- Job: keeps two batteries in place on the floor plate of a delivery robot.
- Datum: centre of the battery bay, on top of the 4 mm steel floor plate; x across, y to the rear.
- Batteries: two, each 181 × 77 × 167 mm and 6.3 kg, side by side along x. Other makes reach 183 × 79 mm.
- They are slid in from behind. Screw ends overhead begin 178 mm above the floor plate.
- A strap round each battery passes through floor slots at x = ±80, which begin at y = ±42. Keep clear of them.
- Room along x: ±200 mm.
- Load: a 1 g sideways knock, 124 N from the pair. The straps take upward loads.
- Indoors, on mopped floors.
- 300 a year.

The batteries need a fence, not a box: the straps hold them down, and the pan only stops them sliding. It is laser cut from 1.5 mm S235 and its four edges are bent up, so it needs no tool of its own. It is welded to the steel floor plate and powder coated with it.

Inside the lips it measures 369 × 80 mm. That takes two 183 × 79 mm cases with 3 mm and 1 mm to spare. Outside it is 83 mm deep, just clear of the strap slots 84 mm apart.

The lips stand 7.5 mm above the pan's floor, so a battery lifts over them within the 9.5 mm free above it. The short end lip takes the whole knock at worst: 124 N × 7.5 mm on a section of 69.5 × 1.5² / 6 = 26 mm³ gives 36 MPa. The lips stop short of the corners, so the four bends don't meet.

CAD program (FreeCAD, mm):

```python
"""Battery pan."""

import FreeCAD as App
import Part
from FreeCAD import Vector

PAN = (369, 80)
PAN_T = 1.5
PAN_LIP = 9


def rounded_block(half, length, bottom, radius):
    """A block up to the lip's height, its two long bottom edges rounded; length goes each way."""
    block = Part.makeBox(2 * half, 2 * length, PAN_LIP - bottom, Vector(-half, -length, bottom))
    edges = [e for e in block.Edges
             if abs(e.CenterOfMass.z - bottom) < 1e-6 and abs(abs(e.CenterOfMass.x) - half) < 1e-6]
    return block.makeFillet(radius, edges)


def bent_channel(half, length, thickness, radius):
    """A bent strip along Y: half reaches the middle of its lips, radius is the inside one."""
    outside = rounded_block(half + thickness / 2, length, 0, radius + thickness)
    inside = rounded_block(half - thickness / 2, length, thickness, radius)
    return outside.cut(inside)


half_x, half_y = ((size + PAN_T) / 2 for size in PAN)
end_lips = bent_channel(half_x, half_y - 4 * PAN_T, PAN_T, PAN_T)
side_lips = bent_channel(half_y, half_x - 4 * PAN_T, PAN_T, PAN_T)
side_lips.rotate(Vector(0, 0, 0), Vector(0, 0, 1), 90)

result = end_lips.fuse(side_lips).removeSplitter()
Part.show(result)
```
